Inside a robot's rotating drum, a gearmotor in a tubular sleeve hangs from the end of a fixed axle. This part joins the two. The datum is the back of the axle's circlip. From there the axle is 20 mm in diameter and 20 mm long, with a 6 × 6 × 14 key centred at 10 mm. The sleeve starts at 20 mm and has a bore of 52.4 mm and an outside of 56 mm. A tube of 57 mm bore turns round it all, so the sleeve must run true to the axle. A turning bearing cap with a retaining ring of 37 mm bore reaches 2.7 mm past the datum. The motor's cable leaves the axle's hollow end and needs a free way to the motor, whose rear is 40 mm from the datum. Peak torque is 16 N m, and motor and sleeve weigh 1.2 kg. It is dry in there. Make 300 a year.

Only 0.5 mm separates the sleeve from the turning tube, so the adapter's bore and its spigot for the sleeve have to be concentric. That makes it a turned part, in 6061 for low mass on a cantilever.

The bore is 20.03 mm and holds the axle over 20 mm of length. A 6 mm keyway takes the torque, and an M5 set screw opposite the key removes the play and holds the adapter endwise. The first 5 mm are a neck of 25 mm, well clear of the turning retaining ring. The keyway's floor is 12.8 mm from the axis and the neck's outside only 12.5 mm, so the keyway slits the neck; the key's straight flanks, from 6 to 14 mm, bear wholly in the 34 mm hub behind it.

At the other end a 3 mm flange stops the sleeve and an 8 mm spigot centres it. Four radial M2.5 screws carry the torque: 16 / 0.026 / 4 = 154 N each. The spigot is bored out to 40 mm and ends 12 mm short of the motor, which leaves room for the cable to spread to its terminals.

CAD program (build123d, mm):

```python
"""Motor adapter. Keyed on the axle; z = 0 behind the axle's circlip, the motor lies toward -z."""

import math
from build123d import *

B6004 = (20, 42, 12)
ADAPTER_HUB = 20
ADAPTER_L = 28
SLEEVE_D = 56
SLEEVE_BORE = 52.4
KEY_AT = 10  # the axle key's middle, from the adapter's face
ADAPTER_KEYWAY = (6, 12.8)
STARBOARD = (-1, 0, 0)
HANGS = (Align.CENTER, Align.CENTER, Align.MAX)


def polar(r, angle):
    return r * math.cos(math.radians(angle)), r * math.sin(math.radians(angle))


def facing(points, out):
    """Places at these points, with z along out."""
    return [Plane(p, z_dir=out).location for p in points]


def drill(points, out, d, depth):
    with Locations(*facing(points, out)):
        Cylinder(d / 2, depth, align=HANGS, mode=Mode.SUBTRACT)


def block(x, y, z, mode=Mode.ADD):
    """A box between the limits x, y and z."""
    with Locations((sum(x) / 2, sum(y) / 2, sum(z) / 2)):
        Box(abs(x[1] - x[0]), abs(y[1] - y[0]), abs(z[1] - z[0]), mode=mode)


def turn(*profile, plane=Plane.XZ, mode=Mode.ADD):
    """Revolves a profile of (diameter, z) corners about the plane's y. A third number chamfers that corner; ("arc", diameter, z) is a point on an arc to the next."""
    steps = []
    for k, p in enumerate(profile):
        if p[0] == "arc":
            steps.append((Vector(p[1] / 2, p[2]), True))
        elif len(p) == 2:
            steps.append((Vector(p[0] / 2, p[1]), False))
        else:
            here = Vector(p[0] / 2, p[1])
            steps += [(here + (Vector(q[0] / 2, q[1]) - here).normalized() * p[2], False) for q in (profile[k - 1], profile[(k + 1) % len(profile)])]
    with BuildSketch(plane) as section:
        with BuildLine():
            for k, (point, on_arc) in enumerate(steps):
                after, arc_follows = steps[(k + 1) % len(steps)]
                if on_arc:
                    ThreePointArc(steps[k - 1][0], point, after)
                elif not arc_follows:
                    Line(point, after)
        make_face()
    revolve(section.sketch, Axis(plane.origin, plane.y_dir), mode=mode)


def span(width):
    return -width / 2, width / 2


def sleeve_screws(z):
    return [((*polar(SLEEVE_D / 2, a), z), (*polar(1, a), 0)) for a in range(45, 360, 90)]


bore, spigot = B6004[0] + 0.03, SLEEVE_BORE - 0.05
with BuildPart() as part:
    turn((bore, 0, 0.4), (25, 0), (25, -5), (34, -5, 0.5), (34, 3 - ADAPTER_HUB), (SLEEVE_D, 3 - ADAPTER_HUB, 0.5), (SLEEVE_D, -ADAPTER_HUB), (spigot, -ADAPTER_HUB),
         (spigot, -ADAPTER_L, 0.5), (40, -ADAPTER_L), (40, -ADAPTER_HUB), (bore, -ADAPTER_HUB))
    block((0, ADAPTER_KEYWAY[1]), span(ADAPTER_KEYWAY[0]), (0, -ADAPTER_HUB), Mode.SUBTRACT)
    drill([(-17, 0, -KEY_AT)], STARBOARD, 5, 8)
    for point, out in sleeve_screws(-ADAPTER_HUB - 4.5):
        drill([point], out, 2.5, 10)

result = part.part
```
